The control panel of a laboratory instrument needs a wipeable face with fourteen keys. Millimetres from the middle of the panel, x right, y up.

- It is stuck into a recess 186 × 87 with corners of 4, 2.5 deep.
- Switches lie below at x 45/62.5/80, y 23.5/11.5/−0.5/−12.5, and at x 53.75/71.25, y −25. The recess floor is open there, x 36 to 89, y −31 to 29.
- The display, 89 × 25.5 with corners of 2.5, at −39.5,6 must stay uncovered.
- Five lamp lenses, heads 5.5 across, stand through at −66,−27.5; −40.5,−17.5; −15,−27.5; −40.5,−37.5; 30.5,23.5.
- Keys must be found by touch, with gloves on.
- Wiped with alcohol. 80 a year.

Keys that can be felt and wiped call for one closed skin. Polyester film stands repeated flexing and alcohol. At 0.3 mm it gives under a finger where the recess floor is open.

The keys are formed hot over a plate, which is a cheap tool for 80 a year; then the outline and windows are routed. Each key is an oval of 16 × 9 that rises 0.8 and narrows to 12.8 × 5.8, so its sloping flank guides a gloved finger. Neighbours keep 1.5 of flat film between them across and 3 up and down.

The sheet measures 185.5 × 86.5, which leaves 0.25 all round in the recess. The display has a cut-out of its own size. The lamp holes are 6 across, 0.25 clear of each lens.

The model, in FreeCAD:

```python
"""Overlay. Polyester face with fourteen embossed keys, each over a switch of the display board."""

import FreeCAD as App
import Part
from FreeCAD import Vector

SEAM = 0.5
FACE_W, FACE_H, FACE_R, OVERLAY_T = 186, 87, 4, 0.3
DISPLAY_AT = (-39.5, 6)
DISPLAY_W = 89
DISPLAY_H = 25.5
DISPLAY_R = 2.5
LAMP_D = 5.5
LAMPS = [(-66, -27.5), (-40.5, -17.5), (-15, -27.5), (-40.5, -37.5), (30.5, 23.5)]
KEY_W, KEY_H, KEY_RISE = 16, 9, 0.8
KEYS = [(45 + 17.5 * i, 23.5 - 12 * j) for j in range(4) for i in range(3)] + [(53.75 + 17.5 * i, -25) for i in range(2)]


def key_pillow():
    sections = []
    for z, less in ((0, 0), (KEY_RISE, 1.6)):
        ellipse = Part.Ellipse(Vector(0, 0, z), KEY_W / 2 - less, KEY_H / 2 - less)
        sections.append(Part.Wire([ellipse.toShape()]))
    return Part.makeLoft(sections, True, False)


def rounded_plate(width, height, radius, at=(0, 0)):
    corner = Vector(at[0] - width / 2, at[1] - height / 2, 0)
    plate = Part.makeBox(width, height, OVERLAY_T, corner)
    upright = [e for e in plate.Edges if e.BoundBox.ZLength > OVERLAY_T / 2]
    return plate.makeFillet(radius, upright)


def overlay_plate():
    plate = rounded_plate(FACE_W - SEAM, FACE_H - SEAM, FACE_R)
    openings = [rounded_plate(DISPLAY_W, DISPLAY_H, DISPLAY_R, DISPLAY_AT)]
    for x, y in LAMPS:
        openings.append(Part.makeCylinder((LAMP_D + SEAM) / 2, OVERLAY_T, Vector(x, y, 0)))
    return plate.cut(openings)


key = key_pillow()
overlay = overlay_plate()
overlay = overlay.fuse([key.translated(Vector(x, y, OVERLAY_T)) for x, y in KEYS]).removeSplitter()
overlay = overlay.cut([key.translated(Vector(x, y, 0)) for x, y in KEYS]).removeSplitter()

result = overlay
Part.show(result)
```
